The lever by which a thin steel rod turns a model aeroplane's foam rudder. All sizes start from the hinge line, which lies on the rudder's left face.

- Rod end: a snap clevis with a 1.5 mm pin and a 2.7 mm wide fork. Its pin must sit 15 mm out from the hinge line, square to the rudder's centre plane; the face is tilted 2.8° to that plane.
- Rod: comes out of a fixed tube, whose mouth lies 27 mm ahead of the hinge line and 2.6 mm out from it. With the rudder straight, the rod leaves the mouth still bending outward and meets the pin at 26° to the centre plane.
- Rudder: foam, with two slots of 2.6 × 4.8 mm, centred 10.8 and 16.2 mm aft. It is 6.9 mm thick at the front slot and 6.4 mm at the rear one.
- Far side: a 1.4 mm plate with the same slots, glued on.
- Hinge tape covers the first 7.5 mm of the face.
- Load: 25 N along the rod, if the servo stalls at full throw.
- Room aft: 45 mm.
- 20,000 a year.

Foam is the weak partner: 25 N at 15 mm tries to tip the horn with 375 N mm. So the horn needs a large foot more than a strong blade. The base is 1.6 mm thick, starts at 8.2 mm, just behind the tape, and runs to 30 mm. It narrows from about 15 to 6 mm, which gives some 200 mm² of glued face around the tabs.

Two tabs pass through the slots. As the rudder thins aft, the front one ends flush with the far plate and the rear one 0.6 mm beyond it, so the foam is clamped between plate and base.

The blade is 2.4 mm thick, which leaves 0.15 mm on each side in the clevis. Its 5 mm eye has a 1.6 mm hole for the pin. The eye is set 0.7 mm forward in the horn's own frame to cancel the tilt of the face, so the pin sits square out from the hinge line. The throw is still not equal both ways, because the rod comes in at 26°: 25° of rudder takes about 5.4 mm of push but 6.3 mm of pull. The radio's end points must be set to suit.

PA6 is tough enough for the clevis to be snapped on and off, and injection moulding forms blade, base and tabs in one shot.

The model, in CadQuery:

```python
"""Rudder horn."""

import math
import cadquery as cq

SEAM = 0.3
EDGE_T = 3.2
STRIP_X = 13.5
RUDDER_T = 8
RUDDER_FOOT = [(0, 142), (53, 134)]
RUDDER_TOP = [(0, 315), (37, 310)]
RUDDER_HORN_Z = 181
RUDDER_HORN_R = 15
HORN_T = 2.4
HORN_BASE_T = 1.6
HORN_EYE = 5
HORN_HOLE = 1.6
TAB_T = 2.4
TAB_W = 4.6
TAB_PITCH = 5.4
BACKPLATE_T = 1.4


def sin(degrees):
    return math.sin(math.radians(degrees))


def cos(degrees):
    return math.cos(math.radians(degrees))


def tan(degrees):
    return math.tan(math.radians(degrees))


RUDDER_CHORD = RUDDER_FOOT[1][0] + (RUDDER_TOP[1][0] - RUDDER_FOOT[1][0]) * (RUDDER_HORN_Z - RUDDER_FOOT[1][1]) / (RUDDER_TOP[1][1] - RUDDER_FOOT[1][1])
RUDDER_WEDGE = math.degrees(math.atan((RUDDER_T - EDGE_T) / 2 / RUDDER_CHORD))
RUDDER_TAB_L = RUDDER_T - STRIP_X * 2 * tan(RUDDER_WEDGE)  # the rudder's thickness under its horn
TAB_XS = (STRIP_X - TAB_PITCH / 2, STRIP_X + TAB_PITCH / 2)

wedge = -RUDDER_WEDGE
reach = RUDDER_HORN_R
x1 = 30
w0 = 15
w1 = 6
tab_top = RUDDER_TAB_L + BACKPLATE_T + SEAM

x0, eye = TAB_XS[0] - 2.6, (reach * sin(wedge), -reach * cos(wedge))


def side(y, g):
    return cq.Wire.makePolygon(
        [
            cq.Vector(x0 + g, y, -g),
            cq.Vector(x1 - g, y, -g),
            cq.Vector(x1 - g, y, -HORN_BASE_T + g),
            cq.Vector(x0 + g, y, -HORN_BASE_T + g),
        ],
        close=True,
    )


draft = w0 / 2 * tan(1)
outline = (
    cq.Workplane("XY")
    .polyline([(x0 - 1, -w0 / 2), (x1 + 1, -w1 / 2), (x1 + 1, w1 / 2), (x0 - 1, w0 / 2)])
    .close()
    .extrude(-reach)
)
base = cq.Workplane(
    obj=cq.Solid.makeLoft([side(-w0 / 2, draft), side(0, 0), side(w0 / 2, draft)], True)
).intersect(outline)

horn = (
    cq.Workplane("XZ")
    .polyline(
        [
            (x0 + 0.5, -0.7),
            (eye[0] - HORN_EYE / 2 * sin(45), eye[1] + HORN_EYE / 2 * sin(45) - 0.1),
            (eye[0] + 0.7, eye[1] - HORN_EYE / 2 + 0.2),
            (x1 - 1, -0.7),
        ]
    )
    .close()
    .extrude(HORN_T / 2, both=True)
    .moveTo(*eye)
    .circle(HORN_EYE / 2)
    .extrude(HORN_T / 2, both=True)
    .moveTo(*eye)
    .circle(HORN_HOLE / 2)
    .extrude(HORN_T, both=True, combine="cut")
)

# the two tabs that a horn sends through its flap
tabs = (
    cq.Workplane("XY", origin=(0, 0, -0.6))
    .pushPoints([(x, 0) for x in TAB_XS])
    .placeSketch(cq.Sketch().rect(TAB_T, TAB_W).vertices().fillet(0.6))
    .extrude(tab_top + 0.6)
)

result = base.union(horn).union(tabs)
```
